- Holds a circuit board with two fork sensors on a carrier that moves 2 mm away from the wafer, and guides the board's lead down through a deck.
- Datum: board's middle, seen from the wafer; x right, y up.
- Board: 30.5 x 37 mm, without its corner left of x = 0.8 and above y = 8.5. M2 screws at (-13.25, 6.5), (-13.25, -16.5) and (13.25, 16.5). Solder joints stand 0.7 mm out of its back, within 5 mm of x = 0 and around the socket at (9, -15).
- Carrier: flat face 3 mm behind the board, M2 threads at (±10.5, -2), side walls at x = ±17.
- Deck: top at y = -32, 8 mm thick. Its 25 mm lead hole is centred at x = 11.5, 7 mm in front of the carrier's face when closed.
- Other parts begin at y = 20.
- The lead must not rub on the hole's edge.
- Cleanroom, 300 a year.

The board stands 3 mm off the carrier, so the bracket is a 3 mm plate, milled from aluminium 6061-T6 and anodised. It follows the board's L shape and is 33 mm wide, which leaves 0.5 mm to each side wall.

A recess 1.5 mm deep runs behind the solder joints. They stand out 0.7 mm and would otherwise hold the board off its seat, and could short on the metal. The three M2 threads lie outside it, in the full thickness.

The two screws to the carrier are countersunk from the board's side, because their heads end up under the board.

The main edge stops at y = -28.5, 3.5 mm above the deck. From there a tail 10.5 mm wide goes on through the lead hole to y = -42, 2 mm below the deck, and backs the lead past the edge. With the carrier open, the tail's corner is √(9² + 5.5²) = 10.5 mm from the hole's centre, so about 2 mm stays free.

A 4.5 mm hole near the tail's root takes a cable tie, which keeps pull off the socket.

The part in build123d (millimetres):

```python
"""Lower sensor bracket."""

from build123d import *

HANG = (Align.CENTER, Align.CENTER, Align.MAX)
BOTH = (1, -1)
SUNK_HEAD, SUNK_CLEAR = 4.5, 2.2  # ISO 10642 M2
BOARD_Z = (130, 169)
BOARD_H = 37
BOARD_NOTCH = (0.8, 8.5)
BOARD_SCREWS = [(-13.25, 6.5), (-13.25, -16.5), (13.25, 16.5)]
BRACKET_W = 33
BRACKET_T = 3
BRACKET_FOOT = -28.5
BRACKET_CORNER = 5
TAIL_X = 6
BRACKET_R, RELIEF_R = 1.6, 1.1  # inside corners as the cutters leave them
RELIEF_X, RELIEF_Y, RELIEF_W, RELIEF_DEPTH = (-10.5, 13.5), (-19.5, -11), 11.5, 1.5
TIE_HOLE = 4.5
TIE_AT = (5, -24.5)
TAIL_END = -42  # the tail backs the lead through the deck's hole
BRACKET_SCREW_Y = 10.5
BRACKET_SCREW_Z = 128


def drill(places, diameter, depth):
    with Locations(*places):
        Cylinder(diameter / 2, depth, align=HANG, mode=Mode.SUBTRACT)


def countersink(places, depth):
    drill(places, SUNK_CLEAR, depth)
    with Locations(*places):
        Cone(1, SUNK_HEAD / 2, SUNK_HEAD / 2 - 1, align=HANG, mode=Mode.SUBTRACT)


def corners(sketch, *points):
    return [sketch.vertices().sort_by_distance((*point, 0))[0] for point in points]


def board_outline(width, bottom=None):
    (x, y), half = BOARD_NOTCH, width / 2
    return [(half, BOARD_H / 2), (x, BOARD_H / 2), (x, y), (-half, y), *(bottom or [(-half, -BOARD_H / 2), (half, -BOARD_H / 2)])]


def sensor_bracket(points, screw_y, ties=()):
    with BuildPart() as bracket:
        with BuildSketch() as outline:
            Polygon(*points, align=None)
            fillet(corners(outline, BOARD_NOTCH, *([(TAIL_X, BRACKET_FOOT)] if ties else [])), BRACKET_R)
        extrude(amount=BRACKET_T)
        with BuildSketch(Plane.XY.offset(BRACKET_T)) as relief:  # clears the solder joints
            (left, right), (low, high), half = RELIEF_X, RELIEF_Y, RELIEF_W / 2
            Polygon((left, low), (right, low), (right, high), (half, high), (half, BOARD_H), (-half, BOARD_H), (-half, high), (left, high), align=None)
            fillet(relief.vertices(), RELIEF_R)
        extrude(amount=-RELIEF_DEPTH, mode=Mode.SUBTRACT)
        drill([(x, y, BRACKET_T) for x, y in BOARD_SCREWS], 2, BRACKET_T)  # M2
        countersink([(k * BRACKET_SCREW_Y, screw_y, BRACKET_T) for k in BOTH], BRACKET_T)
        for (x, y), diameter in ties:
            drill([(x, y, BRACKET_T)], diameter, BRACKET_T)
    return bracket.part


half = BRACKET_W / 2
bottom = [(-half, BRACKET_FOOT + BRACKET_CORNER), (BRACKET_CORNER - half, BRACKET_FOOT), (TAIL_X, BRACKET_FOOT), (TAIL_X, TAIL_END), (half, TAIL_END)]

result = sensor_bracket(board_outline(BRACKET_W, bottom), BRACKET_SCREW_Z - BOARD_Z[0], [(TIE_AT, TIE_HOLE)])
```
